Each mitred corner of a wooden table-top frame needs a hidden key to line up the two members and stop the joint from opening. Both members are 20 mm thick and have a curved slot in the mitre face at mid-thickness, 6.3 mm wide, 52.9 mm long at the face and 10 mm deep in the middle, with a floor of 40 mm radius. The table lives outdoors in salt air and may be picked up by one corner, which puts about 150 N on the joint; 1,200 keys are needed a year.

A solid wood key with its grain along the mitre could split on the joint line. Marine plywood has plies running both ways, and its glue stands the wet, so I rout the key from 6 mm sheet.

The outline is two arcs of 39.7 mm radius, 0.3 mm inside the slot floors, and the thickness leaves 0.15 mm on each cheek for epoxy. It comes out 19.4 mm wide and 49.7 mm long. The pointed ends would be fragile feathers of ply, so they are rounded to 2 mm.

On the joint line the section is about 50 x 6 mm, and 150 N makes 0.5 MPa of shear. The key is the same both ways round, so it can't be fitted wrongly. It gets no varnish, because every face is a glue face.

The model, in FreeCAD:

```python
"""Spline."""

import math

import FreeCAD as App
import Part
from FreeCAD import Vector

PLAY = 0.3  # in a joint that epoxy fills
SPLINE_T, SPLINE_R, SPLINE_DEPTH = 6, 40, 10  # lens-shaped key in each mitre
SPLINE_TIP_R = 2


def spline_outline(z):
    r = SPLINE_R - PLAY
    offset = SPLINE_R - SPLINE_DEPTH  # of each arc's centre from the middle
    tip_x = math.sqrt((r - SPLINE_TIP_R) ** 2 - offset**2)  # centre of the tip's round

    # where the round meets the long arcs
    x = tip_x * r / (r - SPLINE_TIP_R)
    y = offset * SPLINE_TIP_R / (r - SPLINE_TIP_R)

    arcs = [
        Part.Arc(Vector(-x, y, z), Vector(0, r - offset, z), Vector(x, y, z)),
        Part.Arc(Vector(x, y, z), Vector(tip_x + SPLINE_TIP_R, 0, z), Vector(x, -y, z)),
        Part.Arc(Vector(x, -y, z), Vector(0, offset - r, z), Vector(-x, -y, z)),
        Part.Arc(Vector(-x, -y, z), Vector(-tip_x - SPLINE_TIP_R, 0, z), Vector(-x, y, z)),
    ]
    return Part.Wire([arc.toShape() for arc in arcs])


spline = Part.Face(spline_outline(-SPLINE_T / 2)).extrude(Vector(0, 0, SPLINE_T))

result = spline
Part.show(result)
```
